In a vacuum interrupter one contact lifts 9 mm to break the circuit. This stem carries it and leads motion and current out through a bellows. z up from the interrupter's seat, contacts closed.

- Contact: disc Ø40, back at z 77, spigot Ø15.9 and 4.9 long. Its four slots begin 11.3 mm from the axis and must stay free.
- The bellows, 28 mm inside, hangs on a cup of 1 mm sheet with a 22 mm hole, seated at z 112. This joint is vacuum-tight.
- A fixed plastic guide, bore 22, reaches from z 141 to 169.
- A braid's end lies on top at z 190. An M10 stud through it reaches 18 mm in. Tightening it must not twist the bellows.
- A shield, 50 mm inside, surrounds the contact up to z 100.
- 630 A, 20 kA for 4 s; 4 kN pull when the contacts part.
- Brazed in a vacuum furnace. Three per unit, 900 a year.

Twisting would ruin the thin bellows, so the top 12 mm has two flats, 19 mm across, for a spanner that holds the stem while the stud is tightened. They begin 9 mm above the guide when closed and never enter it.

The material is oxygen-free copper, turned, because it gives off hardly any gas in the vacuum. The shaft is 21.94 mm thick and slides in the guide with 0.06 mm of play. At the flats, beside the M10 thread, 278 mm² remain. That makes 2.3 A/mm² at 630 A and 4000 / 278 = 14 MPa when the contacts part.

Below z 112 the stem thickens to Ø30. The step is a shoulder 4 mm wide on which the bellows cup is brazed, and 10 mm remain to the shield. At the contact it is bevelled back to Ø22, because a 30 mm face would be brazed across the slots. A recess of Ø16 centres the contact. The M10 thread is 23 mm deep and blind.

The model, in FreeCAD:

```python
"""Moving stem. A spanner on its flats keeps the bellows from being twisted as the drive stud is tightened."""

import math

import FreeCAD as App
import Part
from FreeCAD import Vector

BOTTLE_L = 190
STEM_D = 22
STEM_FLATS = (19, 12)
STEM_THREAD = 23
STEM_HEAD_D = 30
STEM_SHOULDER = 112
BUTT_T = 7
BUTT_Z = 70
SPIGOT_D = 16
SPIGOT_L = 5
PITCH = {3: 0.5, 4: 0.7, 5: 0.8, 6: 1, 8: 1.25, 10: 1.5, 12: 1.75, 13.16: 1.337, 14: 1.5, 16: 2, 22: 1.5}  # of the threads; 13.16 is G1/4


def rod(d, z0, z1):
    return Part.makeCylinder(d / 2, z1 - z0, Vector(0, 0, z0))


def tapped(d, mouth, end):
    """A blind tapped hole on the z axis; the core hole runs on for the tap."""
    way, core = math.copysign(1, end - mouth), round(d - PITCH[d] + 0.01, 1) / 2
    floor = end + 2 * way * PITCH[d]
    axis = Vector(0, 0, way)
    thread = Part.makeCylinder(d / 2, abs(end - mouth), Vector(0, 0, mouth), axis)
    drill = Part.makeCylinder(core, abs(floor - mouth), Vector(0, 0, mouth), axis)
    tip = Part.makeCone(core, 0, core * math.tan(math.radians(20)), Vector(0, 0, floor), axis)
    return thread.multiFuse([drill, tip]).removeSplitter()


def cut_flats(shape, width, z0, z1):
    for y in (-2 * width, width / 2):
        shape = shape.cut(Part.makeBox(4 * width, 1.5 * width, z1 - z0, Vector(-2 * width, y, z0)))
    return shape


end, (flats, length) = BUTT_Z + BUTT_T, STEM_FLATS
head = rod(STEM_HEAD_D, end, STEM_SHOULDER)
rim = [e for e in head.Edges if abs(e.CenterOfMass.z - end) < 1e-3]
head = head.makeChamfer((STEM_HEAD_D - STEM_D) / 2, rim)
stem = head.fuse(rod(STEM_D - 0.06, STEM_SHOULDER, BOTTLE_L)).removeSplitter()
stem = cut_flats(stem, flats, BOTTLE_L - length, BOTTLE_L)
stem = stem.cut(rod(SPIGOT_D, end, end + SPIGOT_L))
stem = stem.cut(tapped(10, BOTTLE_L, BOTTLE_L - STEM_THREAD))

result = stem.removeSplitter()
Part.show(result)
```
